An instrument's front door folds down towards the user, and you have its handle. The door is white ABS, 330 mm wide.

Measure from the centre of the door's top edge, on its front face. The solid field for the handle reaches 50 mm down, where the window begins, and is about 200 mm wide there, measured to the point of its 36 mm corner rounds; it widens to 234 mm at 26 mm down. The handle may cover the window's edge by 2 mm. The top edge is free for 12 mm behind the face. Above the door the housing overhangs: its underside is 9 mm above the datum at the face and rises to 25 mm at 33 mm out, while its width shrinks from 246 to 204 mm. The handle should continue those lines when shut.

A magnet holds the door, and opening takes 15 N at the handle. The open door lies just above the bench, so stay within 34 mm of the face. A separate piece will close the handle's top. It is wiped with ethanol. Yearly need: 600.

The handle has to look like the lower end of the overhang, so I make it a hollow scoop. At the door it is about 240 mm wide and starts 51 mm below the top edge; its front face is about 200 mm wide and recedes by 5° towards the bottom. The top follows the sloping underside with a gap of 0.8 mm.

Fingers reach up through a slot in the underside, about 130 mm long and 20 mm from front to back, and pull on the back of the front wall. That leaves room for four fingers, and 15 N is an easy pull. The slot's front lower edge, which the fingers pull against, has an angle of only about 47° and could nick a glove if left sharp, so I round it to 0.5 mm.

Moulded ABS matches the door and cements to it, so no screw heads show. The scoop's walls are about 3 mm thick. The top stays open, which lets the mould core out and admits the closing piece. A ledge runs 12 mm back over the door's top edge and sets the height while the cement cures.

CAD program (CadQuery, mm):

```python
"""Door handle, in place on the shut door: x across, y to the back, z up.

The brief's datum is at (0, 0, 258).
"""

import cadquery as cq

WALL = 3
CHIN_Y = -33
CHIN_Z = 283
POD_HALF = 123
POD_FACE = 102
RECESS_TOP = 259
RECESS_Y = 15
DOOR_TOP = 258
DOOR_T = 14.5
SCOOP_LOW = 207
RIGHT = (1, 0, 0)


def mirrored(half):
    return half + [(-x, y) for x, y in reversed(half)]


# The sloping front, in the frame of the XZ workplane
SCOOP_FACE = (
    cq.Location((0, CHIN_Z, -CHIN_Y))
    * cq.Location((0, 0, 0), (1, 0, 0), 5)
    * cq.Location((0, -CHIN_Z, 0))
)


def outline(points, corners, radius):
    """A polygon with the selected corners rounded."""
    return cq.Sketch().polygon(points + points[:1]).vertices(corners).fillet(radius)


def prism(points, start, end):
    """An outline in x z, extruded along y from start to end."""
    return cq.Workplane("XZ", origin=(0, start, 0)).polyline(points).close().extrude(start - end)


def scoop(wall):
    """The handle's form, so far under its skin."""
    half, low = POD_HALF - 3 - 1.85 * wall, SCOOP_LOW + 2.1 * wall
    back = outline(mirrored([(half, low), (half + 4, 300)]), "<Y", 42 - 2 * wall)
    half, low = POD_FACE - 2.5 - 0.55 * wall, 230 + 0.5 * wall
    front = outline(mirrored([(half, low), (half + 4, 300)]), "<Y", 22 - wall / 2)
    return (
        cq.Workplane("XZ")
        .placeSketch(
            back.moved(cq.Location((0, 0, wall))),
            front.moved(cq.Location((0, 0, -wall)) * SCOOP_FACE),
        )
        .loft(ruled=True)
        .faces("<Y")
        .edges("not >Z")
        .fillet(9 - wall)
    )


# The shallow pocket in the front
pocket = (
    cq.Workplane(cq.Plane(cq.Plane.named("XZ").location * SCOOP_FACE))
    .workplane(offset=0.2)
    .placeSketch(outline(mirrored([(83, 222), (65, 268)]), ">Y", 6))
    .extrude(-1, taper=45)
)

# Everything from 0.8 under the overhang's sloping underside upwards, which leaves the gap
above_chin = (
    cq.Workplane(
        cq.Plane((0, CHIN_Y, CHIN_Z), RIGHT, (0, CHIN_Z - RECESS_TOP - 0.5, RECESS_Y - CHIN_Y))
    )
    .workplane(offset=-0.8)
    .rect(400, 400)
    .extrude(200)
)

# The handle's outside
outside = (
    scoop(0)
    .union(prism(mirrored([(POD_HALF - 1.5, DOOR_TOP + 0.2), (POD_HALF - 0.5, 300)]), 0, DOOR_T - 2.5))
    .cut(pocket)
    .cut(above_chin)
)

# Its hollow
hollow = scoop(WALL).union(
    prism(mirrored([(118, DOOR_TOP + 2.7), (119, 300)]), -WALL - 1, DOOR_T)
)

# the fingers reach up behind the front wall
fingers = (
    cq.Workplane("XY", origin=(0, -14, 234))
    .placeSketch(cq.Sketch().rect(130, 21.4).vertices().fillet(5))
    .extrude(SCOOP_LOW - 234, taper=4)
)

# The slot's front lower edge, which the fingers pull against, found by its middle
lip = cq.selectors.BoxSelector((-70, -25, 226), (70, -23.5, 227.5))

result = outside.cut(hollow).cut(fingers).edges(lip).fillet(0.5)
```
